- Closes the rear of a camera fork and carries it on the shaft that rolls the camera endlessly.
- Datum: the fork's rear face, measured rearward on the roll axis.
- Fork: 100 mm across both ways with its arms, a room of 64 mm bore and an O-ring of 68.6 mm mean diameter in its rear face. Its four M3 threads lie on a 38.2 mm radius.
- Shaft: an end flange of 40 mm, from 4 to 13, with an O-ring round it and four M3 threads on a 14 mm radius.
- A fixed housing nose, 44 mm in diameter, reaches forward to 13.5. The shaft's seal sits in it and must be kept from grit.
- A ring-shaped circuit board, 56 mm outside, stands 3 mm ahead of the datum on two screws, 24 mm off the axis. A plugged lead passes through the middle.
- Knock: 350 N sideways at the camera's face, 155 mm ahead of the datum.
- Sewage outside, dry gas inside. 150 a year.

All the main interfaces are round and share one axis, so this is a turned part in 6061-T6, drilled on the mill afterwards. It is 86 mm across and 23 mm long, with a 2 mm spigot that centres it in the fork's room.

From behind, a 40 mm seat takes the shaft's flange and its O-ring. Behind that the bore opens to 45 mm and runs over the fixed nose for 9.5 mm. The 0.5 mm gap round the nose holds grease, which keeps grit from the seal.

A 4 mm web closes the front. Countersunk screws pass through it into the shaft, flush under the circuit board, and a 14 mm hole passes the lead. Two M2.5 threads take the board's screws.

The knock puts 350 x 0.159 = 56 N m on the shaft's joint, about 840 N in each of the two far M3 screws. The fork's screws sit in 13 mm counterbores, so short ones do.

CAD program (OpenSCAD, mm):

```openscad
// Roll flange. Closes the fork base and joins it to the roll shaft. Own z runs rearward on the roll axis; the datum, the fork's rear face, is at z = 101.

$fn = 96;

PITCH = 0.45;       // M2.5
CLEARANCE = 3.4;    // M3
SOCKET_HEAD = 5.5;  // M3
SUNK_HEAD = 2.24;   // ISO 10642: head over thread
RUN = 0.05;
FORK_BOARD = [56, 14, [[-24, 0], [24, 0]]];  // a ring: outside, bore
TILT_X = -169;
ROLL_FACE = -45;
ROLL_NOSE = [44, 10];
FLANGE_D = 86;
FLANGE_SCREW_R = 38.2;
SHAFT_FLANGE = [40, 9];
SHAFT_SCREW_R = 14;
FORK = [61, 101];
FORK_ROOM_D = 64;
FLANGE_WEB = 4;

seat = SHAFT_FLANGE[0];
nose = ROLL_NOSE[0];
reach = ROLL_NOSE[1];
front = FORK[1];
rear = ROLL_FACE - TILT_X;
eps = 0.01;

module under(z) {
    translate([0, 0, z]) rotate([180, 0, 0]) children();
}

module circle_of(r, count = 4, start = 45) {
    for (k = [0 : count - 1])
        rotate([0, 0, start + 360 * k / count]) translate([r, 0, 0]) children();
}

function toward(a, b, c) = a + c * (b - a) / norm(b - a);

// A solid of revolution about z through [diameter, z]; a third number chamfers that corner.
module round_body(points) {
    n = len(points);
    corners = [for (p = points) [p[0] / 2, p[1]]];
    path = [
        for (k = [0 : n - 1])
            each len(points[k]) > 2
                ? [toward(corners[k], corners[(k + n - 1) % n], points[k][2]),
                   toward(corners[k], corners[(k + 1) % n], points[k][2])]
                : [corners[k]]
    ];
    rotate_extrude($fn = 192) polygon(path);
}

// A hole from the origin down z.
module bored(d, depth) {
    translate([0, 0, -depth]) cylinder(d = d, h = depth + eps);
}

// A blind tapped hole is drilled two pitches deeper.
module tapped(size, depth) {
    bored(size, depth);
    bored(size - PITCH, depth + 2 * PITCH);
}

module counterbored(sunk, depth) {
    bored(SOCKET_HEAD + 0.5, sunk);
    bored(CLEARANCE, depth + eps);
}

module countersunk(size, depth) {
    lead_in = (SUNK_HEAD * size - CLEARANCE) / 2;
    bored(CLEARANCE, depth + eps);
    translate([0, 0, -lead_in])
        cylinder(r1 = CLEARANCE / 2, r2 = CLEARANCE / 2 + lead_in + eps, h = lead_in + eps);
}

difference() {
    round_body([
        [58, front - 2],
        [FORK_ROOM_D - RUN, front - 2, 0.5],
        [FORK_ROOM_D - RUN, front],
        [FLANGE_D, front, 0.5],
        [FLANGE_D, rear, 1],
        [nose + 1, rear, 0.5],
        [nose + 1, rear - reach],
        [seat, rear - reach, 0.8],
        [seat, front + FLANGE_WEB],
        [FORK_BOARD[1], front + FLANGE_WEB],
        [FORK_BOARD[1], front, 1],
        [58, front]
    ]);
    translate([0, 0, rear]) circle_of(FLANGE_SCREW_R) counterbored(13, rear - front);
    under(front) circle_of(SHAFT_SCREW_R) countersunk(3, FLANGE_WEB);
    under(front) for (p = FORK_BOARD[2]) translate(p) tapped(2.5, 6.2);
}
```
